The end wall of a pet cage folds inward at its middle, where two half panels meet. This part is the hinge between their neighbouring uprights.

Datum: midway between the two uprights, at the hinge's mid-height.
- Uprights: 3 mm steel wire with 0.08 mm of paint, vertical, axes at ±8 mm. Both must turn freely.
- Level 2 mm wires end at the uprights, 12.5 mm above and below the datum, on the outer side. The hinge must stay between them.
- The uprights are already welded into their panels, so nothing can be threaded on from an end.
- An animal's nose may load one hinge with 10 N.
- It is fitted once, at the works, and must not scratch through the paint or come off by hand.
- Damp and urine.
- Four per cage, 80,000 a year.

Since nothing can slide on from the ends, the hinge has to close round both wires in place. I stamp it from 0.8 mm galvanised DX51D strip as an open channel, tumble the edges smooth, and curl each side round its upright.

Each curl wraps 250 degrees with a 3.6 mm bore. The painted wire is 3.16 mm, so 0.44 mm of play lets it turn. The mouth left between lip and web is about 2.4 mm, too narrow for the wire to escape.

Curling stretches the outer face by 0.4/2.2 = 18%, which calls for a ductile steel rather than a spring grade. The zinc comes with the strip, so no paint has to survive the curling.

The clip is 20 mm high and leaves 1.5 mm to the level wires above and below. With 10 N at the lip, 4.4 mm across the curl, the strip sees 44/2.13 = 21 MPa.

CAD program (FreeCAD, mm):

```python
"""Sleeve clip. Strip curled loosely round the two middle posts, as the hinge on which the end folds inward; before it is shut, a channel."""

from math import cos, radians, sin
import FreeCAD as App
import Part
from FreeCAD import Vector

RAIL = 3
ARCH_Y = 272
END_PITCH = 24
END_YS = [ARCH_Y - END_PITCH * k for k in range(11, -1, -1)]
SLEEVE_T, SLEEVE_H, SLEEVE_WRAP, SLEEVE_BORE = 0.8, 20, 250, RAIL + 0.6
shut = True

r, y = (SLEEVE_BORE + SLEEVE_T) / 2, END_YS[0]
r_in, r_out = r - SLEEVE_T / 2, r + SLEEVE_T / 2
bend = SLEEVE_WRAP if shut else 90
z = -SLEEVE_H / 2


def on_curl(radius, angle):
    """Point on the curl round the post at (0, y)."""
    return Vector(radius * cos(radians(angle)), y + radius * sin(radians(angle)), z)


# Half of the strip, from the middle of the back to the free end
profile = Part.Wire([
    Part.makeLine(Vector(r_in, 0, z), Vector(r_out, 0, z)),
    Part.makeLine(Vector(r_out, 0, z), on_curl(r_out, 0)),
    Part.Arc(on_curl(r_out, 0), on_curl(r_out, bend / 2), on_curl(r_out, bend)).toShape(),
    Part.makeLine(on_curl(r_out, bend), on_curl(r_in, bend)),
    Part.Arc(on_curl(r_in, bend), on_curl(r_in, bend / 2), on_curl(r_in, 0)).toShape(),
    Part.makeLine(on_curl(r_in, 0), Vector(r_in, 0, z)),
])
clip = Part.Face(profile).extrude(Vector(0, 0, SLEEVE_H))
if not shut:
    flat = r * radians(SLEEVE_WRAP - 90)
    clip = clip.fuse(Part.makeBox(flat, SLEEVE_T, SLEEVE_H, Vector(-flat, y + r_in, z)))

result = clip.fuse(clip.mirror(Vector(0, 0, 0), Vector(0, 1, 0))).removeSplitter()
Part.show(result)
```
